A stiff curved plate holds the front of the shin on a motorised leg cycle. Something soft must lie between plate and leg.

- Plate: inside radius 82 mm, reaching 48° either side of the front and from 22 to 162 mm up the shin. Heights are from the plate's own datum at the ankle end. From 78 to 127 mm the plate stands 4.5 mm clear of that radius, so that the band below can pass under it. Above 127 mm only two horns remain, one at each side, with a gap between them that widens from 53 to 87 mm.
- Leg: the shin's front should meet a surface of about 74 mm radius.
- A 45 mm wide fabric band runs round the leg and over the front between 80 and 125 mm. It pulls inward past the plate's side edges and must not cut into the leg there.
- The leg presses forward with up to 150 N.
- The plate's edges and corners must not touch the skin when the leg shifts.
- Sweat, and wiping with disinfectant between users.
- Forty pieces a year, replaced when worn.

Closed-cell foam suits this piece: it is soft, takes up no sweat and can be wiped. It is cut flat and bent into the plate, so it needs no mould and is cheap to replace.

The 82 mm plate and the 74 mm leg surface leave 8 mm, which is the foam's thickness. Seen from the front, the plate backs the foam over about 110 x 56 mm below the band and 23 x 35 mm at each horn. On these 78 cm², leaving out any help from the band, 150 N is some 19 kPa. A foam that needs at least 20 kPa to be squeezed by a quarter keeps 6 mm there.

The outline is larger than the plate on every side. It runs from 2 to 176 mm, which is 20 mm beyond the lower edge and 14 mm beyond the upper. Measured along the middle of the foam, it is 152 mm wide at the bottom and 166 mm from 100 mm upward. Round the leg that reaches 56° to 61° either side, so 11 to 18 mm of foam extends past the plate's side edges, and the band bears on foam there. Corners of 24 mm radius leave no points to curl or press.

CAD program (FreeCAD, mm):

```python
"""Shin pad."""

import math

import FreeCAD as App
import Part
from FreeCAD import Vector

SHIN_R, SHIN_PAD_T = 74, 8
SHIN_PAD = [(76, 2), (83, 100), (83, 176)]


def tan(degrees):
    return math.tan(math.radians(degrees))


def pad_outline(side, radius):
    """The right side of a flat outline from its corners, bottom to top."""
    corners = [Vector(x, y, 0) for x, y in [(0, side[0][1]), *side, (0, side[-1][1])]]
    curves, end = [], None
    for before, corner, after in zip(corners, corners[1:], corners[2:]):
        u = (before - corner).normalize()
        v = (after - corner).normalize()
        angle = u.getAngle(v) / 2
        reach = radius / math.tan(angle)
        start = corner + u * reach
        middle = corner + (u + v).normalize() * (radius / math.sin(angle) - radius)
        if end is not None:
            curves.append(Part.LineSegment(end, start))
        end = corner + v * reach
        curves.append(Part.Arc(start, middle, end))
    return curves


RUN_OUT = 0.1  # the corners' radii run out just past the ends
SHIN_PAD_CORNER = 24
side = pad_outline(SHIN_PAD, SHIN_PAD_CORNER)
inside = SHIN_R
thickness = SHIN_PAD_T

middle = inside + thickness / 2
max_x = max(x for x, y in SHIN_PAD)
bottom, top = SHIN_PAD[0][1], SHIN_PAD[-1][1]
height = top - bottom
half = math.degrees(max_x / middle)


def seen(far, x, z):
    return Vector(far, far * tan(math.degrees(x / middle) - half), z + RUN_OUT * (z - (bottom + top) / 2) / height)


sections = []
for far in (inside / 2, 2 * inside):
    edges = []
    for curve in side:
        first, last = curve.FirstParameter, curve.LastParameter
        flat = [curve.value(first + (last - first) * k / 8) for k in range(9)]
        spline = Part.BSplineCurve()
        spline.interpolate(Points=[seen(far, p.x, p.y) for p in flat], Parameters=[float(k) for k in range(9)])
        edges.append(spline.toShape())
    low = side[0].value(side[0].FirstParameter)
    high = side[-1].value(side[-1].LastParameter)
    around = Part.makePolygon([
        seen(far, high.x, high.y),
        seen(far, high.x, high.y + 5),
        seen(far, max_x + 9, high.y + 5),
        seen(far, max_x + 9, low.y - 5),
        seen(far, low.x, low.y - 5),
        seen(far, low.x, low.y),
    ])
    sections.append(Part.Wire(edges + around.Edges))
offcut = Part.makeLoft(sections, True, True)
mirrored = offcut.mirror(Vector(0, 0, 0), Vector(0, 1, 0))
cutters = [
    offcut.rotated(Vector(0, 0, 0), Vector(0, 0, 1), half),
    mirrored.rotated(Vector(0, 0, 0), Vector(0, 0, 1), -half),
]

profile = Part.Face(Part.makePolygon([
    Vector(inside, 0, bottom),
    Vector(inside + thickness, 0, bottom),
    Vector(inside + thickness, 0, top),
    Vector(inside, 0, top),
    Vector(inside, 0, bottom),
]))
profile = profile.rotated(Vector(0, 0, 0), Vector(0, 0, 1), -half - 2)
sheet = profile.revolve(Vector(0, 0, 0), Vector(0, 0, 1), 2 * half + 4)
sheet = sheet.cut(cutters)

result = sheet
Part.show(result)
```
